Two front landing legs of a farm drone splay when it lands hard. A bar ties them together.

- The legs are 25 mm round tubes. At the bar's height their axes are 394.5 mm apart, and both lean 9° inward toward the top.
- On each leg sits a two-part clamp with a 20 mm round bore for the bar. The clamp reaches 48 mm inward from the leg's axis.
- The bar must not touch the legs.
- Pull in the worst landing: 760 N on each foot, which the leaning legs turn into about 240 N along the bar.
- It meets stubble, stones, mud and fertiliser.
- 20,000 a year.

With round clamps at both ends, a plain straight tube does the job, and it needs no holes because the clamps hold it by friction. It is 20 mm 6061-T6 tube, sawn square to 364 mm and painted.

Each end stops 15 mm from the leg's axis. The leg leans toward the bar's upper edge, where about 1 mm of air remains. With 2 mm more at each end the bar would touch there. Each clamp still grips 33 mm.

The wall is 1.5 mm, a section of 87 mm². The 240 N pull makes under 3 MPa, so strength doesn't set the wall. It is there to resist denting by stones and crushing by the clamps.

CAD program (FreeCAD, mm):

```python
"""Front crossbar."""

from math import radians, sin

import FreeCAD as App
import Part
from FreeCAD import Vector

SKID_Y = 232
SKID_LEAN = 9
BAR_D, BAR_WALL, BAR_END = 20, 1.5, 15
BAR_HEIGHT = 222
ALONG_Y = Vector(0, 1, 0)

bar_half = round(SKID_Y - BAR_HEIGHT * sin(radians(SKID_LEAN)) - BAR_END)

start = Vector(0, -bar_half, 0)
bar = Part.makeCylinder(BAR_D / 2, 2 * bar_half, start, ALONG_Y)
bore = Part.makeCylinder(BAR_D / 2 - BAR_WALL, 2 * bar_half, start, ALONG_Y)

result = bar.cut(bore)
Part.show(result)
```
